A cover for the outside of a yard robot's drive wheels. It hides the hub and its screws and keeps stones out.

Sizes are from the rim's outer face, on the wheel's axis.
- Aluminium rim: bore 188, with a groove of 190.4 diameter from 9.6 to 13.6 deep.
- The rubber tyre surrounds the face with an opening of 192.8 and stands 10 above it.
- Hub and axle screw stay at least 4 below the face.
- The cover may stand up to 15 above the face.
- It goes on by hand and comes off with a screwdriver, while the wheel stays on.
- It must stay on over gravel at -25 °C, and fit at +50 °C.
- White, outdoors. 240 a year, with no money for a mould.

With no mould to pay for, I print it in PA12 powder, then fill and paint it. PA12 is tough enough for snap arms, and printing needs no slides for their hooks.

The cap is a dish of 192 diameter with a 2 mm wall. It sits on the rim's face inside the tyre, 0.4 clear all round, and rises 12.5.

Four arms, each 14 wide, reach into the groove. Their hooks overlap the bore's edge by 1.0 mm in radius. In the cold the nylon shrinks about 0.35 mm more than the rim there, which leaves some 0.6 before print tolerance. An arm taper from 1.3 to 0.8 mm spreads the bending: an even 1.3 mm arm would strain 1.5 × 1.3 × 1.0 / 10.9² = 1.6% at its root.

The hooks have ramps both ways, so the cap pulls off again. A 12 mm wide notch in the outer edge, midway between two arms, takes the screwdriver. Cut through the 2 mm wall alone, it would leave an opening of about 4 x 12 mm, which lets in stones of up to 4 mm. So a pocket with 2 mm walls closes the notch off inside, and reaches 4 mm further in under the top so that the blade still has an edge to lift.

The model, in OpenSCAD:

```openscad
// Wheel cap.

$fn = 192;
eps = 0.01;

CAP_D = 192;
CAP_H = 12.5;
CAP_WALL = 2;
CAP_CLIPS = 4;
CAP_CLIP = [  // diameter, z: a tapered arm, ramps both ways
    [184.8, 1], [186, -9.5], [186, -13.8], [187.6, -13.8], [190, -11.1],
    [190, -10.7], [187.6, -9.5], [187.6, 0], [190, 0], [190, 4]
];

r = CAP_D / 2;
rounding = 4;

module section() {
    right = [[r, -10], [r, CAP_H], [r - 9, CAP_H], [r - 12, CAP_H - 2]];
    left = [for (i = [len(right) - 1 : -1 : 0]) [-right[i][0], right[i][1]]];

    // rounds the outer and the inner corners
    offset(r = -rounding, $fn = 48)
        offset(r = 2 * rounding)
            offset(delta = -rounding)
                polygon(concat(right, left));
}

module shell() {
    rotate_extrude()
        intersection() {
            difference() {
                section();
                offset(delta = -CAP_WALL) section();
            }
            square([r, CAP_H]);
        }
}

module clips() {
    intersection() {
        rotate_extrude()
            polygon([for (p = CAP_CLIP) [p[0] / 2, p[1]]]);
        union()
            for (i = [0 : CAP_CLIPS - 1])
                rotate([0, 0, i * 360 / CAP_CLIPS])
                    translate([r, 0, 0])
                        cube([20, 14, 40], center = true);
    }
}

module pad(width, height, radius) {
    offset(r = radius, $fn = 48)
        square([width - 2 * radius, height - 2 * radius], center = true);
}

module wheel_cap() {
    difference() {
        union() {
            shell();
            clips();
            // closes the notch off inside, against stones
            rotate([0, 0, -45])
                translate([r - 5.75 - 8.5 / 2, -8, 4])
                    cube([8.5, 16, CAP_H - 1.5 - 4]);
        }
        rotate([0, 0, -45]) {
            // the pocket, where the blade gets under the top
            translate([r - 2, 0, 6])
                linear_extrude(CAP_H - CAP_WALL - 6)
                    pad(12, 12, 1.5);
            // a notch to pry it off
            translate([r, 0, 6])
                linear_extrude(CAP_H - 6 + eps)
                    pad(8, 12, 1.5);
        }
    }
}

wheel_cap();
```
